A motor unit for construction toys has the footprint of a 4 × 4 brick. This part is its side wall, and supports what is built on top.

Datum: the middle of the unit's underside. The shaft points along +x, 12.4 mm up.
- A base plate of clear polycarbonate, 31.8 mm square, ends at 3.2. For welding, a ridge 0.6 mm wide and 0.4 mm high stands on it under the middle of this part's wall, except at the contacts' corners. Two 3.2 mm pegs rise from it to 10.2, at x 12, y ±12.
- A circuit board, 28.4 mm square, lies from 6.4 to 7.4. It comes in from below with two 5.2 mm metal posts at x −12, y ±12. Their contacts need open corners from 3.2 to 6.4.
- The motor's holder fills y ±7.4 and runs forward to x 15.6, straight off the board. Within 6 mm of the middle in x, its feet reach y ±12, up to 8.6.
- Bricks on top need studs at x 12, y ±12, with their shoulder at 19.2. Hands press each with 50 N.
- Magnets in the base must never come loose.
- 60,000 a year.

The frame has to carry bricks at only two corners, so it is a low wall with two columns, and the motor stays in view. The wall is 1.5 mm thick and reaches up to 9.2, rising further toward the posts. Between the columns it drops to 7.45, and to 6.8 from y −7.8 to 7.8, where the motor's holder passes forward. The holder's underside lies at 7.4, level with the board's top, so a wall at 7.45 would lift the holder and its board by 0.05 mm. Until the base's ridge melts, the frame even stands 0.4 mm higher. At 6.8 the wall clears the holder by 0.2 mm as the weld starts and by 0.6 mm after it, and this lowest stretch stays short of the columns' feet.

The columns are 7.5 mm across on 9 mm feet, and end in standard studs. Each is cored by the hole for its peg, which locates the frame with 0.03 mm of grip a side. A 50 N press gives about 1.5 MPa in the column and several times that in the wall's corner below it, which ABS still bears. The columns stop 0.05 mm above the board, and the wall stays clear of the holder, so neither a press on the columns nor the closing of the unit loads the board.

Round the posts stand two sockets with a 5.3 mm bore and wide mouths, since the posts arrive already soldered to the board. The corners below are cut open for the contacts.

Screws could be undone, so the frame is welded to the base by ultrasound along its flat lower rim, where the base's ridge melts. ABS welds well to polycarbonate, and moulds without slides, as every opening faces up or down.

The model, in CadQuery:

```python
"""Motor frame. A low wall with two studded columns beside the gearbox and two sockets round the metal posts."""

import math
import cadquery as cq

PITCH = 8
PLATE = 3.2
BRICK = 3 * PLATE
GAP = 0.1  # each side face stands back from the grid
STUD_D, STUD_H, STUD_EDGE = 4.8, 1.7, 0.2
ROOF = 1.1
DRAFT = 0.5
SLOPE = math.tan(math.radians(DRAFT))
UNIT = PITCH - 2 * GAP
LEAD_IN = 0.3
CUBE_W, CUBE_H, CUBE_R, CUBE_WALL = 4 * PITCH - 2 * GAP, 2 * BRICK, UNIT / 2, 1.5
CORNER = 1.5 * PITCH
POST_SPOTS = [(-CORNER, CORNER), (-CORNER, -CORNER)]
PEG_SPOTS = [(CORNER, CORNER), (CORNER, -CORNER)]
SHELF = 2 * PLATE  # the boards' underside
PEG_D = 3.2
PEG_TOP = 10.2
PEG_GRIP = 0.03
BOARD_T = 1
BOARD_TOP = SHELF + BOARD_T
FEET = BOARD_TOP + GAP / 2  # the shells' columns end here, so that the welding horn doesn't load the board
WINDOW_FROM = 9.6  # the shells are open from here to the corner, over the corner contacts
COLUMN_D, COLUMN_FOOT_D, SOCKET_TOP = 7.5, 9, 4 * PLATE
FRAME_TOP, RAMP_L, RAMP_H = 9.2, 4, 2.4
HOLDER_GAP_W, HOLDER_GAP_Z = 15.6, 6.8  # the front wall clears the motor's holder, even while the unmelted ridge holds the frame 0.4 higher
POST_D = 5.2
SOCKET_BORE = POST_D + GAP  # the shell goes over the soldered posts
LOW = (True, True, False)


def spun(*points):
    """A solid of revolution about z from (radius, z) points."""
    return cq.Workplane("XZ").polyline(points).close().revolve(360, (0, 0, 0), (0, 1, 0))


def drafted(length, width, z0, z1, radius):
    """A rounded block that narrows upward by the draft."""
    outline = cq.Sketch().rect(length, width).vertices().fillet(radius)
    return cq.Workplane("XY", origin=(0, 0, z0)).placeSketch(outline).extrude(z1 - z0, taper=DRAFT)


def taper_pin(d, z0, z1):
    """A round pin, d across at z0, that narrows toward z1 by the draft."""
    return spun((0, z0), (d / 2, z0), (d / 2 - SLOPE * abs(z1 - z0), z1), (0, z1))


def stud():
    r = STUD_D / 2
    return spun((0, 0), (r, 0), (r, STUD_H - STUD_EDGE), (r - STUD_EDGE, STUD_H), (0, STUD_H))


def socket_bore():
    """Guides a post, which comes from below with its board."""
    r, mouth = SOCKET_BORE / 2, SOCKET_BORE / 2 + LEAD_IN + GAP / 2
    return spun((0, SHELF - GAP), (mouth + SLOPE, SHELF - GAP), (mouth, FEET), (r + GAP / 2, FEET + LEAD_IN), (r, SOCKET_TOP), (0, SOCKET_TOP))


def peg_hole(z0, z1):
    """Grips a peg of the base, and cores the column above it."""
    r = PEG_D / 2 - PEG_GRIP
    return spun((0, z0), (r + LEAD_IN, z0), (r, z0 + LEAD_IN), (r, PEG_TOP), (r - SLOPE * (z1 - PEG_TOP), z1), (0, z1))


def corner_window():
    """Opens a shell's corner over the corner contact."""
    r = CUBE_R + GAP
    reach = math.sqrt(r**2 - (CORNER - WINDOW_FROM) ** 2)
    far = WINDOW_FROM + PITCH
    return (
        cq.Workplane("XY", origin=(0, 0, PLATE))
        .moveTo(-CORNER - reach, WINDOW_FROM)
        .threePointArc((-CORNER + r * math.sqrt(0.5), CORNER - r * math.sqrt(0.5)), (-WINDOW_FROM, CORNER + reach))
        .lineTo(-WINDOW_FROM, far)
        .lineTo(-far, far)
        .lineTo(-far, WINDOW_FROM)
        .close()
        .extrude(SHELF - PLATE, taper=DRAFT)
    )


def pair(solid, spots, z=0):
    """The same solid at both spots."""
    first, second = [solid.translate((x, y, z)) for x, y in spots]
    return first.union(second)


room_w, ramp_top = CUBE_W - 2 * CUBE_WALL, FRAME_TOP + RAMP_H
body = drafted(CUBE_W, CUBE_W, PLATE, ramp_top, CUBE_R)
lower = drafted(room_w, room_w, PLATE, FEET, CUBE_R - CUBE_WALL)
upper = drafted(room_w, room_w, -ramp_top, -FEET, CUBE_R - CUBE_WALL).rotate((0, 0, 0), (1, 0, 0), 180)
column, socket = taper_pin(COLUMN_D, FEET, CUBE_H), taper_pin(COLUMN_D, FEET, SOCKET_TOP)
bore, hole, knob = socket_bore(), peg_hole(FEET, CUBE_H - ROOF), stud()
window = corner_window()
ramp_from = CORNER - COLUMN_D / 2 + 1
foot = spun((0, FEET), (COLUMN_FOOT_D / 2, FEET), (COLUMN_FOOT_D / 2 - GAP, FRAME_TOP - LEAD_IN), (COLUMN_FOOT_D / 2 - GAP - LEAD_IN, FRAME_TOP), (0, FRAME_TOP))
feet = (
    pair(foot, PEG_SPOTS)
    .intersect(cq.Workplane("XY").box(CUBE_W - CUBE_WALL, CUBE_W - CUBE_WALL, 2 * CUBE_H))
    .intersect(body)
)
side_ramp = (
    cq.Workplane("XZ")
    .polyline([(-ramp_from, ramp_top), (RAMP_L - ramp_from, FRAME_TOP), (CUBE_W, FRAME_TOP), (CUBE_W, ramp_top)])
    .close()
    .extrude(CUBE_W, both=True)
)
back_ramp = (
    cq.Workplane("YZ")
    .polyline([(-ramp_from, ramp_top), (RAMP_L - ramp_from, FRAME_TOP), (ramp_from - RAMP_L, FRAME_TOP), (ramp_from, ramp_top)])
    .close()
    .extrude(-CUBE_W)
)
piece = (
    body.cut(lower)
    .cut(upper)
    .cut(side_ramp)
    .cut(back_ramp)
    .cut(cq.Workplane("XY", origin=(CUBE_W / 2, 0, FEET)).box(PITCH, 2 * ramp_from, PITCH, centered=LOW))
    .cut(cq.Workplane("XY", origin=(CUBE_W / 2, 0, HOLDER_GAP_Z)).box(PITCH, HOLDER_GAP_W, PITCH, centered=LOW))
    .cut(window)
    .cut(window.mirror("XZ"))
    .union(pair(socket, POST_SPOTS))
    .cut(pair(bore, POST_SPOTS))
    .union(feet)
    .union(pair(column, PEG_SPOTS))
    .cut(pair(hole, PEG_SPOTS))
    .union(pair(knob, PEG_SPOTS, CUBE_H))
)

result = piece
```
